- Job: lower half of the toggle in ratchet crimping pliers; it also carries the ratchet's teeth.
- Datum: knee pin, dies just touching; x toward the grips, y toward the moving handle.
- Pins: 6 mm at (0, 0); 8.5 mm eccentric at (7.9, -23.7). Compression 4.6 kN.
- Room: between plates 5.2 mm apart. The jaw fills that layer left of x = -9.5, below y = 4, and the knee moves 2.4 mm toward it by the end of the squeeze.
- Pawl: pivot 23.5 mm from the knee, at 13.5° above x; its nose reaches 8.8 mm and is 1.2 mm wide. It must hold from 43° of knee before this position until just short of 15° after it, then swing free. Load up to 0.85 kN.
- The jaw's tail offers a stop face at x = -4.3, near y = 11, to be met just after the pawl lets go.
- A return spring pulls from (-43.8, -41.6) and must bend the knee.
- 50,000 a year.

Teeth, horn and spring peg in one small piece point to metal injection moulding, in 42CrMo4 hardened to about 50 HRC. Only the two bores are ground. At 4.8 mm thick the link has 0.2 mm of play to each plate and bears on the knee pin with 4600 / (6 × 4.8) = 160 MPa.

The pawl's nose reaches to 23.5 - 8.8 = 14.7 mm from the knee. Tooth roots at 16.1 mm keep it tilted as a strut. Ten teeth at 6.2° span 56°: the 43° before contact and 12° after. A short ledge follows, then the edge drops to about 13 mm, so that the pawl can centre itself.

A horn beside the eye meets the jaw's tail and stops the knee short of straight. The spring peg stands 12 mm beyond the eccentric, on a thin arm that leaves room for the hook. Arm and link share one flat face, on which the part is sintered.

The part in FreeCAD (millimetres):

```python
"""Link, drawn about the jaw pivot: the brief's datum, the knee pin, stands at (42.3, 17.6). The axes point the same way."""

from math import acos, atan2, cos, degrees, dist, radians, sin, tan
import FreeCAD as App
import Part
from FreeCAD import Vector


def polar(centre, radius, angle):
    return centre[0] + radius * cos(radians(angle)), centre[1] + radius * sin(radians(angle))


def heading(start, end):
    return degrees(atan2(end[1] - start[1], end[0] - start[0]))


def angle_between(a, b, opposite):
    return degrees(acos((a * a + b * b - opposite * opposite) / (2 * a * b)))


GAP = 5.2  # between the frame plates, and between the handle plates
C = (42.3, 17.6)  # handle to link: the knee
D = (50.5, -6)  # eccentric pin in the frame
THROW, THROW_ANGLE = 0.3, 205  # square to the toggle: the middle of the adjustment
E = polar(D, THROW, THROW_ANGLE)  # link on the eccentric
TOGGLE_D = 6
CAM_D = 8.5
PLAY = 0.2
OVERTRAVEL = 8.5  # the moving handle stands so many degrees short of home, as rigid dies touch before the tool is stretched
JAW_TAIL_X = 38
TEETH, PRELOAD_TEETH, TOOTH_PITCH, TOOTH_LEAN, LEDGE_ANGLE = 10, 2, 6.2, 2, 2.3
ROOT_R, TIP_R, LEDGE_R, TOOTH_ROUND = 16.1, 16.9, 16.3, 0.2
LINK_T = GAP - 2 * PLAY  # of link and pawl
PAWL_R = 23.5
PAWL_ANGLE = 5 + OVERTRAVEL
NOSE_L = 8.8
LUG_W = 3.6
LUG_TOP = -0.6
PEG_D = 2.4
LAST_TOOTH = PAWL_ANGLE + angle_between(PAWL_R, ROOT_R, NOSE_L) - PRELOAD_TEETH * TOOTH_PITCH
RACK = [(*polar(C, radius, LAST_TOOTH + i * TOOTH_PITCH + lean), TOOTH_ROUND)
        for i in range(TEETH) for radius, lean in ((ROOT_R, 0), (TIP_R, TOOTH_LEAN))]
HORN_X = JAW_TAIL_X + 3.7  # just after the pawl has let go, the horn meets the jaw's tail and takes the rest of the squeeze
LINK = [(34.3, 20.6, 7), (44.6, -14.2, 7.5), (60.1, -14.2, 7), (55.3, 9, 8), (55.3, 19.2, 1.3),
        (*polar(C, LEDGE_R, LAST_TOOTH - LEDGE_ANGLE), TOOTH_ROUND), *RACK, (*polar(C, TIP_R - 0.3, LAST_TOOTH + (TEETH - 0.5) * TOOTH_PITCH), 0.4),
        (44.6, 31, 1), (HORN_X, 31, 1.2), (HORN_X, 25, 3)]
FOOT = polar(E, 12, -72)


def outline(corners):
    points = [Vector(x, y, -LINK_T / 2) for x, y, _ in corners]
    arcs = []
    for i, point in enumerate(points):
        radius = corners[i][2]
        back = (points[i - 1] - point).normalize()
        ahead = (points[(i + 1) % len(points)] - point).normalize()
        half = back.getAngle(ahead) / 2
        inward = (back + ahead).normalize()
        reach = radius / tan(half)
        arcs.append((point + back * reach, point + inward * (radius / sin(half) - radius), point + ahead * reach))
    edges = []
    for i, (start, middle, end) in enumerate(arcs):
        edges.append(Part.Arc(start, middle, end).toShape())
        edges.append(Part.LineSegment(end, arcs[(i + 1) % len(arcs)][0]).toShape())
    return Part.Face(Part.Wire(edges))


def lug(root, peg):
    """A thin arm with a peg, for a spring's hook."""
    length, angle = dist(root, peg), heading(root, peg)
    a, b = Vector(0, -LUG_W / 2, 0), Vector(length, -LUG_W / 2, 0)
    c, d = Vector(length, LUG_W / 2, 0), Vector(0, LUG_W / 2, 0)
    profile = Part.Wire([
        Part.LineSegment(a, b).toShape(),
        Part.Arc(b, Vector(length + LUG_W / 2, 0, 0), c).toShape(),
        Part.LineSegment(c, d).toShape(),
        Part.LineSegment(d, a).toShape(),
    ])
    arm = Part.Face(profile).extrude(Vector(0, 0, LUG_TOP + LINK_T / 2))
    arm.Placement = App.Placement(Vector(*root, -LINK_T / 2), App.Rotation(Vector(0, 0, 1), angle))
    pin = Part.makeCylinder(PEG_D / 2, LINK_T, Vector(*peg, -LINK_T / 2))
    return arm.fuse(pin)


def hole(centre, diameter):
    return Part.makeCylinder(diameter / 2, LINK_T + 2, Vector(*centre, -LINK_T / 2 - 1))


body = outline(LINK).extrude(Vector(0, 0, LINK_T)).fuse(lug(E, FOOT))
result = body.cut(hole(C, TOGGLE_D)).cut(hole(E, CAM_D)).removeSplitter()
Part.show(result)
```
